- Closes the filling hole of a small oil reservoir, and comes out by hand for topping up.
- Mates with a lid threaded M18x1.5 right through, 8 mm deep; the lid's top face is the datum and is flat round the hole.
- The oil level rises and falls as the cylinder below works, so air must get in and out with the plug closed.
- Nothing limits it above the lid for 60 mm.
- Mineral oil, coolant mist under a cover, no pressure.
- Quantity: 1,500 a year.

Fingers have to turn it, so the head is an octagon 20.5 mm across flats and 8 mm high, with its top edge chamfered by 1.5 mm. It is wider than the M18 thread and so seats on the lid. The thread is 8 mm long, the full depth of the lid.

Solid, the plug would be an 18 mm thick lump of plastic, which sinks and cools slowly. A 13 mm core from below runs up through thread and head and leaves 3 mm at the top. A 1.5 mm hole through that top lets the reservoir breathe, and is small enough to keep most of the mist out.

It is moulded in copolyester, with the thread formed in the tool. The mould parts under the head, which has 2° of draft; the core has 1°.

The part in CadQuery (millimetres):

```python
"""Filler plug."""

import math

import cadquery as cq

CUP_WALL = 3
DRAFT = 1
FILLER_THREAD, FILLER_L, FILLER_AF, FILLER_H, FILLER_BORE, VENT = 18, 8, 20.5, 8, 13, 1.5

corner_r = FILLER_AF / 2 / math.cos(math.radians(22.5))
corners = [
    (
        corner_r * math.cos(math.radians(22.5 + 45 * i)),
        corner_r * math.sin(math.radians(22.5 + 45 * i)),
    )
    for i in range(8)
]

head = (
    cq.Workplane("XY")
    .polyline(corners)
    .close()
    .extrude(FILLER_H, taper=2 * DRAFT)
    .faces(">Z")
    .edges()
    .chamfer(1.5)
)
thread = cq.Workplane("XY").circle(FILLER_THREAD / 2).extrude(-FILLER_L)
bore = (
    cq.Workplane("XY", origin=(0, 0, -FILLER_L))
    .circle(FILLER_BORE / 2)
    .extrude(FILLER_L + FILLER_H - CUP_WALL, taper=DRAFT)
)

plug = head.union(thread).cut(bore).faces(">Z").workplane().hole(VENT)

result = plug
```
